An aerial mast stands beside the deck box and must come off for the van. Two equal clamps hold it, 223 mm apart.

The mast is a 20 mm aluminium tube, its axis 16 mm out from a flat metal wall. Take the datum where that axis passes the clamp's middle. In the wall are two holes for M6 bolts, 18 mm to either side of the axis, level with the datum. The bolts come from outside and have nuts behind the wall.

If someone pulls at the masthead with 50 N, the upper clamp sees about 310 N. The mast must neither slide down nor turn. As few loose parts as possible, please: this is undone on a wet deck. Sun and spray; 24 a year.

One piece has to grip the tube and bolt to the wall with the same two screws, so that there are no separate clamping parts to drop. A slit collar does this. It is sintered in PA12, which is tough enough to flex at the slit and needs no tool for 24 a year.

The block is 56 × 32 × 24 mm. Half of its 32 mm depth puts the mast 16 mm from the wall. The bore is drawn at 20.1 mm, an easy slide for the tube with the bolts slack. Sintering holds only about ±0.3 mm, though, so a bore can come out at 19.8 mm and bind: ream each to 20.1 mm before it is fitted. The slit takes up one that comes out larger.

A 2 mm slit runs from the bore out through one side, parallel to the wall. The bolt on that side crosses it and draws the bore shut as it pulls the clamp home. The other side stays whole and acts as the hinge.

Between bore and bolt holes 4.6 mm of nylon remains. The 24 mm height spreads the 310 N over the tube at 310 / (20 × 24) = 0.65 MPa.

CAD program (CadQuery, mm):

```python
"""Mast clamp. A slit collar: the bolts that hold it draw it shut"""

import cadquery as cq

SIDES = (1, -1)  # along x: the slit side of the mast, the whole side
CLEAR = {3: 3.4, 4: 4.5, 5: 5.5, 6: 6.6, 8: 9, 10: 11, 12: 12.5, 16: 16.5, 22: 22.5}
MAST_D = 20
CLAMP = (56, 32, 24)
CLAMP_PITCH = 36
CLAMP_SLIT = 2

slit = cq.Workplane("XY").box(CLAMP[0], CLAMP_SLIT, CLAMP[2], centered=(False, True, True))

clamp = (
    cq.Workplane("XY")
    .box(*CLAMP)
    .edges("|Z")
    .fillet(4)
    .faces(">Z")
    .workplane(origin=(0, 0, 0))
    .hole(MAST_D + 0.1)
    .cut(slit)
    .faces(">Y")
    .workplane(origin=(0, 0, 0))
    .pushPoints([(k * CLAMP_PITCH / 2, 0) for k in SIDES])
    .hole(CLEAR[6])
)

result = clamp
```
